This is the shell of a compact 48 V servo motor for a transport robot. It holds the stator and the front shaft bearing and joins the motor to its gearbox. All distances run from the gearbox face.

- Gearbox: 50 mm pilot bore, 3.3 mm deep; four M5 screws on a 92 mm circle.
- Front bearing: 17 × 35 × 10, starting at 4 mm.
- Stator: 85 mm diameter, 23 mm long, starting at 21 mm; its windings stand out 5.5 mm at each end.
- The air gap to the rotor is only 0.6 mm.
- End cover: seats at 63 mm, with an 85 mm spigot 3 mm long and four M4 screws on a 93 mm circle.
- Lead outlet: M16 × 1.5, radial, at 52 mm.
- Peak torque about 7 N m; the stator's heat must get out.
- The motor passes through a 108 mm opening, which has a notch 28 mm wide for the lead outlet.
- 900 a year.

A 0.6 mm air gap leaves little room for eccentricity, so the stator seat, the bearing seat and the rim are turned in one chucking. The spigot follows in a second. The material is 6061-T6, which cuts well and carries the stator's heat outward.

The outside is 104 mm, which passes the opening with 2 mm all round. The stator bore is 85.05 mm, a glue line of 0.025 mm per side. At 7 N m the glue sees only about 0.03 MPa. The bore ends on a 1.2 mm shoulder that sets the stator's place.

The wall is 9.5 mm thick, enough for the M4 threads at the rim and for the outlet's thread. The M5 threads sit in the solid front, around the bearing. The four M4 holes stand at 45° to the outlet, so none breaks into it. The 49.97 mm spigot is 3 mm high and stops 0.3 mm short of the floor of the gearbox's recess.

The model, in FreeCAD:

```python
"""Motor housing."""

from math import cos, radians, sin
import FreeCAD as App
import Part
from FreeCAD import Vector

PITCH = {3: 0.5, 4: 0.7, 5: 0.8, 6: 1, 8: 1.25, 10: 1.5, 12: 1.75}
MOTOR_D, MOTOR_L, MOTOR_PILOT, MOTOR_PCD, SHIELD_PCD = 104, 63, 50, 92, 93
MOTOR_BEARING, MOTOR_BEARINGS_Z = (17, 35, 10), (4, 60)  # 6003
STATOR_D = 85
STATOR_Z = 21
OUTLET_Z = 52
OUTLET_THREAD = 16
Y = Vector(0, 1, 0)
Z = Vector(0, 0, 1)


def turned(*corners):
    """The half section of a round piece through (radius, z) or (radius, z, chamfer), ready to revolve about z."""
    points = []
    for i, (r, z, *size) in enumerate(corners):
        corner = Vector(r, 0, z)
        if size:
            for beside in (corners[i - 1], corners[(i + 1) % len(corners)]):
                way = (Vector(beside[0], 0, beside[1]) - corner).normalize()
                points.append(corner + way * size[0])
        else:
            points.append(corner)
    return Part.Face(Part.makePolygon(points + points[:1]))


def ring(diameter, angles, z):
    """Points on a bolt circle."""
    return [Vector(diameter / 2 * cos(radians(a)), diameter / 2 * sin(radians(a)), z) for a in angles]


def holes(points, facing, diameter, depth):
    """Holes into a face that looks along facing."""
    return [Part.makeCylinder(diameter / 2, depth, p, facing * -1) for p in points]


def tapped(points, facing, size, depth):
    """Blind threads, drilled three pitches deeper."""
    return holes(points, facing, size, depth) + holes(points, facing, size - PITCH[size], depth + 3 * PITCH[size])


r, seat, bore, pilot = MOTOR_D / 2, MOTOR_BEARING[1] / 2 - 0.01, STATOR_D / 2 + 0.025, MOTOR_PILOT / 2 - 0.015
floor = MOTOR_BEARINGS_Z[0] + MOTOR_BEARING[2]
section = turned((15, -3), (pilot, -3, 0.5), (pilot, 0), (r, 0, 0.5), (r, MOTOR_L, 0.5), (bore, MOTOR_L, 0.5), (bore, STATOR_Z), (bore - 1.2, STATOR_Z), (bore - 1.2, floor), (seat, floor, 0.5),
                 (seat, MOTOR_BEARINGS_Z[0]), (15, MOTOR_BEARINGS_Z[0]))
housing = section.revolve(Vector(0, 0, 0), Z, 360)
housing = housing.cut(tapped(ring(MOTOR_PCD, range(45, 360, 90), 0), -Z, 5, 10))
housing = housing.cut(tapped(ring(SHIELD_PCD, range(45, 360, 90), MOTOR_L), Z, 4, 11))
housing = housing.cut(holes([Vector(0, r, OUTLET_Z)], Y, OUTLET_THREAD, 12))

result = housing.removeSplitter()
Part.show(result)
```
